This is the soft outside of a right prosthetic hand, from the wrist cuff to the moving thumb. Datum: end of the wrist plug; z to the fingertips, x to the thumb, palm at -y.

- It covers the front of the palm plate from z = 17 mm to the knuckles, about 58 mm wide at the cuff and 87 mm at the knuckles. Up to z = 25.5 mm it runs all round the cuff.
- The plate offers seven 3 mm holes, 4.5 mm deep, at (x, z) = (20.6, 114.5), (0, 113.5), (-20.7, 106.5), (10.5, 73.5), (1.5, 56), (5, 37), (32, 30.5). It has side grooves at z = 31 to 51 and 63 to 103, and a 24 mm slot behind the thumb from z = 65.
- The thumb has a groove at z = 92 to 95, with a floor of 16.4 x 15.2 mm.
- The thumb swings 90° about x = 23, y = -28 and flexes 60°. No gap may open, and the cover may take 0.3 N·m at most.
- Objects must not slip. Dust stays out.
- 150 a year.

No gap may open while the thumb moves through 90° and 60°, so the cover stretches with it as one skin. I choose silicone of Shore A 20, moulded round a core and peeled off like a glove.

- The skin is 1.5 mm thick over the palm and 1.2 mm over the thumb mound. I estimate 0.2 N·m in full opposition, to be tried on the first moulding.
- The neck opening is 15.4 x 14.2 mm, 1 mm smaller than the groove's floor each way, so its lip grips. The near-square shape keeps it from turning.
- Seven pegs, 3.3 mm thick with a 2.7 mm nose, press into the 3 mm holes.
- Behind the thumb, where the pull is strongest, a 1.2 mm lip passes through the slot and ends in a bead 3 mm high.
- Ribs 0.7 mm high, parted by eight grooves at 9.5 mm pitch, give grip.

The part in CadQuery (millimetres):

```python
"""Palm cover. One skin from the cuff over palm and mound to the thumb's neck. It is of Shore A 20, so that the mound stretches with the thumb."""

import math
import cadquery as cq

FAR = 150  # beyond any piece
FINGERS = {  # place, height
    "Index": (1.5, 130),
    "Middle": (0.5, 130),
    "Ring": (-0.5, 127.5),
    "Little": (-1.5, 121),
}
FINGER_PITCH, FINGER_SPLAY, FINGER_ARCH, KNUCKLE_Y = 21.5, 3, 4, -10
TIP_SEAM = 0.5
THUMB_Y = -30
SWING_Y = -28
MOUND_ROWS = [  # sections that fan from the palm up to the thumb's neck: x, y, z on the fingers' side, the same on the wrist's side, half depth, fullness
    (-19, -14.5, 40, 5, -15, 17, 7.5, 2.2), (-11.5, -11.5, 54, 16.5, -13, 21, 16, 2.2), (-3.5, -14.5, 66, 33.5, -20.5, 23.5, 22, 2.2),
    (5.5, -20, 75.5, 50, -27.5, 33, 18.5, 2.3), (12.5, -22, 78.5, 58, -30, 44, 16, 2.4), (25, -25, 80.5, 65, -29.5, 56, 14, 2.5),
    (36, -27.5, 82, 68, -30, 68.5, 12.5, 2.5), (42.5, -29, 85, 68.7, -30, 79.5, 11.5, 2.5), (45.5, -30, 90, 69.3, -30, 89, 10.9, 2.2),
    (46.7, -30, 96, 69.4, -30, 96, 10.5, 2.1), (47.1, -30, 106, 69.3, -30, 106, 9.9, 2.1)]
MOUND_T, MOUND_BLEND, FOLD_W, FOLD_DEPTH = 1.2, 5, 0.5, 0.3
FOLD = [(20.5, 77), (14.5, 72.5), (8, 65), (5, 56), (6, 46.5), (11.5, 40.5), (18, 37.5), (26.5, 35.5), (35.5, 35), (44, 35.5)]
NECK_X, NECK_Z, NECK_SEAM, CROTCH_X = 58, (92, 95), 0.3, 44.5
NECK_SIZE, NECK_CORNER, NECK_GRIP = (16.4, 15.2), 2.6, 0.5
PALM_ROWS = [  # z, half width, front, back, fullness in front and behind
    (17, 29.2, -25, 25, 2, 2), (22, 29.3, -25, 25, 2, 2), (28, 30.5, -25.2, 25, 2.1, 2.1), (36, 33.6, -25.5, 24, 2.4, 2.4),
    (47, 37.8, -25.5, 24.5, 2.6, 3), (63, 41, -25.2, 26, 2.8, 3.5), (84, 42.4, -25, 26, 3.3, 3.7),
    (106, 43.3, -25.2, 26, 4.6, 3.8), (128, 43.6, -25.2, 26, 5, 3.8)]
SPLIT_Y = -2
CUFF_Z = (17, 25.5)
COVER_T = 1.5
PLATE_T = 1.9
LIP_T = 1.2
LIP_DEPTH = 0.8
LIP_RUNS = ((31, 51), (63, 103))
COVER_PEGS = [(20.6, -23.6, 114.5), (0, -23.7, 113.5), (-20.7, -23.5, 106.5), (1.5, -30.6, 56), (5, -27.8, 37), (10.5, -29.7, 73.5), (32, -35.2, 30.5)]
BEAD_X, BEAD_Z, BEAD_LEAN, BEAD_LENGTH, BEAD_W, BEAD_H = 37.6, 65, 3.4, 24, 1.4, 3
COVER_PEG_D = 3
COVER_PEG_DEPTH = 4
COVER_PEG_GRIP = 0.3
RIB_H, GROOVE_W, GROOVE_TOP, GROOVE_PITCH, GROOVES = 0.7, 1.2, 107, 9.5, 8
GROOVE_ENDS = (38, 38, 38, 0, -6, -9.5, -11, -13.5)
RIB_EDGE = [(-27, 38.5), (-19, 36.5), (-11, 39), (-5, 46), (0, 58), (7, 70), (18, 77), (33, 80)]
SCALLOP_Z = -12.7
SCALLOP_FLAT = 6.3
SCALLOP_HALF = 9.3
CUSP_Z = -10
KNUCKLE = {
    name: cq.Location((place * FINGER_PITCH, KNUCKLE_Y, height))
    * cq.Location((0, 0, 0), (0, 1, 0), place * FINGER_SPLAY)
    * cq.Location((0, 0, 0), (0, 0, 1), -place * FINGER_ARCH)
    for name, (place, height) in FINGERS.items()
}
BEAD = cq.Location((BEAD_X, SPLIT_Y, BEAD_Z)) * cq.Location((0, 0, 0), (0, 1, 0), BEAD_LEAN)


def spot(frame, x=0, y=0, z=0):
    """A point of a frame, in the frame above."""
    return (frame * cq.Location((x, y, z))).toTuple()[0]


def polar(radius, angle):
    return radius * math.cos(math.radians(angle)), radius * math.sin(math.radians(angle))


def both(half, middle=0):
    return middle - half, middle + half


def block(x, y, z):
    """A box between two values on each axis."""
    return cq.Workplane(origin=(x[0], y[0], z[0])).box(x[1] - x[0], y[1] - y[0], z[1] - z[0], centered=False)


def oval(z, x0, x1, y0, y1, front=2.5, back=None, widest=None, count=24):
    """Points round a section; a fullness of 2 is an ellipse, of 6 nearly a rectangle."""
    middle, points = (y0 + y1) / 2 if widest is None else widest, []
    for k in range(count):
        c, s = polar(1, 90 + 360 * k / count)
        n, depth = (back or front, y1 - middle) if s > 0 else (front, middle - y0)
        r = (abs(c) ** n + abs(s) ** n) ** (-1 / n)
        points.append(cq.Vector((x0 + x1) / 2 + (x1 - x0) / 2 * r * c, middle + depth * r * s, z))
    return points


def slanted(x0, y0, z0, x1, y1, z1, half, n, count=28):
    """Points round a section that spans two points; they start on the fingers' side."""
    start, end, ring = cq.Vector(x0, y0, z0), cq.Vector(x1, y1, z1), oval(0, 0, 1, -half, half, n, count=count)
    return [start + (end - start) * p.x + cq.Vector(0, p.y, 0) for p in ring[count // 4:] + ring[:count // 4]]


def even(rows, count):
    """Rows at even steps, on curves through the given ones that never overshoot them."""
    steps = [math.hypot(b[0] - a[0], max(abs(v - u) for u, v in zip(a[1:], b[1:]))) for a, b in zip(rows, rows[1:])]
    rates = [[(v - u) / h for u, v in zip(a, b)] for a, b, h in zip(rows, rows[1:], steps)]
    slopes = [rates[0], *([2 * p * q / (p + q) if p * q > 0 else 0 for p, q in zip(a, b)] for a, b in zip(rates, rates[1:])), rates[-1]]
    out = []
    for i in range(count):
        s, k = i * sum(steps) / (count - 1), 0
        while k < len(steps) - 1 and s > steps[k]:
            s, k = s - steps[k], k + 1
        t, h = s / steps[k], steps[k]
        out.append([(1 + 2 * t) * (1 - t) ** 2 * a + t * (1 - t) ** 2 * h * p + t * t * (3 - 2 * t) * b + t * t * (t - 1) * h * q
                    for a, b, p, q in zip(rows[k], rows[k + 1], slopes[k], slopes[k + 1])])
    return out


def skin(rings, wall=0):
    """A smooth solid through rings of points, or the solid that lies one wall inside it."""
    wires, last = [], len(rings) - 1
    for i, ring in enumerate(rings):
        points, axis = [], (ring[len(ring) // 3] - ring[0]).cross(ring[-len(ring) // 3] - ring[0]).normalized()
        for k, p in enumerate(ring):
            normal = (ring[(k + 1) % len(ring)] - ring[k - 1]).cross(rings[min(i + 1, last)][k] - rings[max(i - 1, 0)][k]).normalized()
            points.append(p - (normal - axis * (normal.dot(axis) * (1 - min(i / 2, (last - i) / 2, 1)))) * wall)  # the end rings stay flat
        wires.append(cq.Wire.assembleEdges([cq.Edge.makeSpline(points, periodic=True, parameters=list(range(len(points) + 1)))]))
    return cq.Workplane(obj=cq.Solid.makeLoft(wires))


def mound_body(wall=0):
    """It starts inside the palm and runs on past the thumb's neck."""
    return skin([slanted(*row) for row in even(MOUND_ROWS, 24)], wall)


def palm_body(wall=0):
    rows = [(CUFF_Z[0] - 3 - wall / 2, *PALM_ROWS[0][1:]), *PALM_ROWS, (PALM_ROWS[-1][0] + 2 + wall / 2, *PALM_ROWS[-1][1:])]
    return skin([oval(z, -half, half, y0, y1, front, back, 0) for z, half, y0, y1, front, back in even(rows, 18)], wall)


def edge_line(drop, half, depth):
    """A line across the hand that steps from knuckle to knuckle, as (x, z) from the index side."""
    points = [spot(KNUCKLE[name], x, depth, drop)[::2] for name in FINGERS for x in (half, -half)]
    return [(60, points[0][1]), *points, (-60, points[-1][1])]


def finger_room():
    """All that lies above the scalloped edge of the palm."""
    room = (
        cq.Workplane("XZ")
        .polyline([*edge_line(CUSP_Z, SCALLOP_HALF - 0.5, -13), (-60, FAR), (60, FAR)])
        .close()
        .extrude(60, both=True)
    )
    for name in FINGERS:
        left = [(-20, SCALLOP_Z), (-20, 0)] if name == "Little" else [(-SCALLOP_FLAT, SCALLOP_Z), (-SCALLOP_HALF, CUSP_Z - 0.8), (-SCALLOP_HALF, 0)]
        right = [(20, 0), (20, SCALLOP_Z)] if name == "Index" else [(SCALLOP_HALF, 0), (SCALLOP_HALF, CUSP_Z - 0.8), (SCALLOP_FLAT, SCALLOP_Z)]
        scallop = cq.Workplane("XZ").polyline(left + right).close().extrude(25, both=True)
        room = room.union(cq.Workplane(obj=scallop.val().moved(KNUCKLE[name])))
    return room


def fold_line(aside=0):
    """Points on the oval line at which the skin of the mound leaves the palm plate, or on a line beside it."""
    line = cq.Edge.makeSpline([cq.Vector(x, z, 0) for x, z in FOLD])
    points = []
    for k in range(13):
        p, t = line.positionAt(k / 12), line.tangentAt(k / 12)
        points.append((p.x - t.y * aside, p.y + t.x * aside))
    return points


def palm_core():
    """What the cover is stretched over, with a groove for its lip along each side."""
    low, high = [block(both(60), (SPLIT_Y - LIP_T, SPLIT_Y + 1), run) for run in LIP_RUNS]
    grooves = low.union(high).cut(palm_body(COVER_T + LIP_DEPTH))
    return palm_body(COVER_T).cut(grooves)


def cover_outside():
    # the raised grip, parted by grooves that hook upward at the mound
    front = (0, SPLIT_Y - 3, 0)
    ribs = (
        cq.Workplane("XZ", origin=front)
        .spline(RIB_EDGE)
        .lineTo(60, RIB_EDGE[-1][1])
        .lineTo(60, 124)
        .lineTo(-60, 124)
        .lineTo(-60, RIB_EDGE[0][1] + 3)
        .close()
        .extrude(40)
    )
    for k, end in enumerate(GROOVE_ENDS):
        z, start = GROOVE_TOP - k * GROOVE_PITCH, {0: -19, GROOVES - 1: -20}.get(k, -70)
        low, high = both(GROOVE_W / 2, z)
        hook = [(end + 2.4, z + 2.8), (end + 2.4 - GROOVE_W, z + 3.2), (end - 0.5, high)] if z < RIB_EDGE[-1][1] else [(end, high)]
        ribs = ribs.cut(
            cq.Workplane("XZ", origin=front).polyline([(start, low), (end, low), *hook, (start, high)]).close().extrude(40)
        )
    ribs = ribs.intersect(palm_body(-RIB_H))

    outside = palm_body().union(mound_body())
    mound, palm = sorted(outside.faces().vals(), key=lambda face: face.Area())[-2:]
    seam = [edge for edge in palm.Edges() if any(edge.isSame(other) for other in mound.Edges())]
    return outside.newObject(seam).fillet(MOUND_BLEND).union(ribs)


def cover_form():
    """The cover before it is hollowed."""
    # the fold round the mound, and the line that sets off the band round the thumb's neck
    one, other = [fold_line(aside) for aside in both(FOLD_W / 2)]
    lines = (
        cq.Workplane("XZ", origin=(0, SWING_Y, 0))
        .spline(one)
        .lineTo(*other[-1])
        .spline(other[-2::-1], includeCurrent=True)
        .close()
        .extrude(30)
        .union(block((CROTCH_X, FAR), both(FAR), (NECK_Z[0] + NECK_SEAM, NECK_Z[0] + NECK_SEAM + TIP_SEAM)))
        .cut(mound_body(FOLD_DEPTH))
    )
    return (
        cover_outside()
        .cut(lines)
        .cut(block((CROTCH_X, FAR), both(FAR), (NECK_Z[1], FAR)))
        .cut(block(both(FAR), both(FAR), (0, CUFF_Z[0])))
        .cut(block(both(FAR), (SPLIT_Y, FAR), (CUFF_Z[1], FAR)))  # the back stays bare above the cuff
        .cut(finger_room())
    )


def cover_room():
    """The inside of the cover: pegs, pushed into the palm plate, hold its knuckle edge and the rim of the mound."""
    nose, stem = both(COVER_PEG_GRIP, COVER_PEG_D)
    # the lip is stretched into the thumb's groove, whose floor is square, so that the lip can't turn in it
    neck = (
        cq.Workplane(origin=(NECK_X, THUMB_Y, NECK_Z[0]))
        .rect(*(size - 2 * NECK_GRIP for size in NECK_SIZE))
        .extrude(NECK_Z[1] - NECK_Z[0] + 2)
        .edges("|Z")
        .fillet(NECK_CORNER - NECK_GRIP)
    )
    room = mound_body(MOUND_T).cut(block(both(FAR), both(FAR), (NECK_Z[0], FAR))).union(neck).union(palm_core())
    # where the thumb pulls, the lip passes between the plates and ends in a bead behind the wall
    for part in (
        block((-BEAD_W, PLATE_T + 1), both(LIP_T), (0, BEAD_LENGTH)),
        block((-BEAD_W, 0), (-BEAD_H, LIP_T), (0, BEAD_LENGTH)),
    ):
        room = room.cut(cq.Workplane(obj=part.val().moved(BEAD)))
    peg = (
        cq.Workplane("XY")
        .polyline([(0, -2), (stem / 2, -2), (stem / 2, COVER_PEG_DEPTH - 1), (nose / 2, COVER_PEG_DEPTH), (0, COVER_PEG_DEPTH)])
        .close()
        .revolve(360, (0, 0, 0), (0, 1, 0))
    )
    for at in COVER_PEGS:
        room = room.cut(peg.translate(at))
    return room


result = cover_form().cut(cover_room())
```
